Two of these blocks carry a tilting motor head along two level 20 mm rods. Take the rods' base plate as height zero and its centreline as the side datum. The rear rod is 30 mm behind the centreline at 21 mm height, the front one 30 mm before it at 51 mm. Each bore gets a flanged bronze bush at both ends, 26 mm outside, 25 mm long including a 3 mm flange. A saddle plate rests on top at 73 mm. A 10 mm high inductive sensor on the base, which reaches from 24 mm before the centreline to 4 mm behind it, must detect an upright metal face 5 mm behind that line. The head twists with up to 36 N m, and its position is locked by hand from the rear. Twenty a year.

The rods are 67 mm apart on the slant, so 36 N m makes a couple of about 540 N, or 270 N for each of the two blocks. That is light for the bushes, and 6061 aluminium will do.

At 60 mm long, the block leaves 16 mm between the bushes in each bore. An M6 thread from the rear enters the lower bore there, so a knob's stud presses on the rod itself and not on bronze.

The section is stepped. Behind the centreline it reaches down to 2 mm above the base; in front it ends at 33 mm. The step's upright face is the sensor's target, and the sensor's body fits under the front part. An 8 mm radius fills the inner corner.

Two M8 threads in the top hold the saddle, 10 mm in front of the centreline, between the bores. Both bores are milled in one set-up, so that they stay parallel. Each bore has a 0.5 mm chamfer at both ends, since a bush is pressed in from either side. With a chamfer at one end only, the other bush would start on a sharp edge, which can shave it or set it askew.

The part in FreeCAD (millimetres):

```python
"""Slide block, where it sits in the machine: the base plate's top is at z = 1162, its centreline at y = 0, and the front toward -y."""

import math

import FreeCAD as App
import Part
from FreeCAD import Vector

X, Y, Z = Vector(1, 0, 0), Vector(0, 1, 0), Vector(0, 0, 1)
PITCH = {3: 0.5, 4: 0.7, 5: 0.8, 6: 1, 8: 1.25, 10: 1.5, 12: 1.75, 16: 2}
CORE = {3: 2.5, 4: 3.3, 5: 4.2, 6: 5, 8: 6.8, 10: 8.5, 12: 10.2, 16: 14}
LEAD_IN = 0.5
SLIDE_Y = 55
SLIDE_RODS = ((-30, 1213), (30, 1183))
BIG_BUSH = (20, 26, 25, 32, 3)
BLOCK_L = 60
BLOCK_Z = (1164, 1235)
BLOCK_STEP = (5, 1195)
SADDLE_SCREWS = ((-20, -10), (20, -10))


def holes(shape, d, way, points, depth, sink=0):
    """Holes from the points along way; sink is the diameter of a 90 degree countersink."""
    shape = shape.cut([Part.makeCylinder(d / 2, depth, p, way) for p in points])
    if sink:
        shape = shape.cut([Part.makeCone(sink / 2, d / 2, (sink - d) / 2, p, way) for p in points])
    return shape


def seat(shape, d, way, points, depth):
    return holes(shape, d, way, points, depth, d + 2 * LEAD_IN)


def blind_thread(shape, size, way, points, depth):
    shape = holes(shape, size, way, points, depth)
    return holes(shape, CORE[size], way, points, depth + 3 * PITCH[size])


def lifted(points, z):
    return [Vector(x, y, z) for x, y in points]


(low, high), (y, z) = BLOCK_Z, BLOCK_STEP
x, radius = -BLOCK_L / 2, 8
outline = Part.makePolygon([
    Vector(x, y, z - radius),
    Vector(x, y, low),
    Vector(x, SLIDE_Y, low),
    Vector(x, SLIDE_Y, high),
    Vector(x, -SLIDE_Y, high),
    Vector(x, -SLIDE_Y, z),
    Vector(x, y - radius, z),
])
middle = radius * (1 - math.sqrt(0.5))
corner = Part.Arc(
    Vector(x, y - radius, z),
    Vector(x, y - middle, z - middle),
    Vector(x, y, z - radius),
).toShape()
slider = Part.Face(Part.Wire(outline.Edges + [corner])).extrude(Vector(BLOCK_L, 0, 0))

slider = seat(slider, BIG_BUSH[1], X, [Vector(-BLOCK_L / 2, *at) for at in SLIDE_RODS], BLOCK_L)
slider = slider.cut([  # the same lead-in for the bushes at the far end
    Part.makeCone(BIG_BUSH[1] / 2 + LEAD_IN, BIG_BUSH[1] / 2, LEAD_IN, Vector(BLOCK_L / 2, *at), -X)
    for at in SLIDE_RODS
])
slider = blind_thread(slider, 8, -Z, lifted(SADDLE_SCREWS, high), 19)
slider = holes(slider, 6, -Y, [Vector(0, SLIDE_Y, SLIDE_RODS[1][1])], SLIDE_Y - SLIDE_RODS[1][0] - BIG_BUSH[1] / 2 + 2)  # locking knob

result = slider
Part.show(result)
```
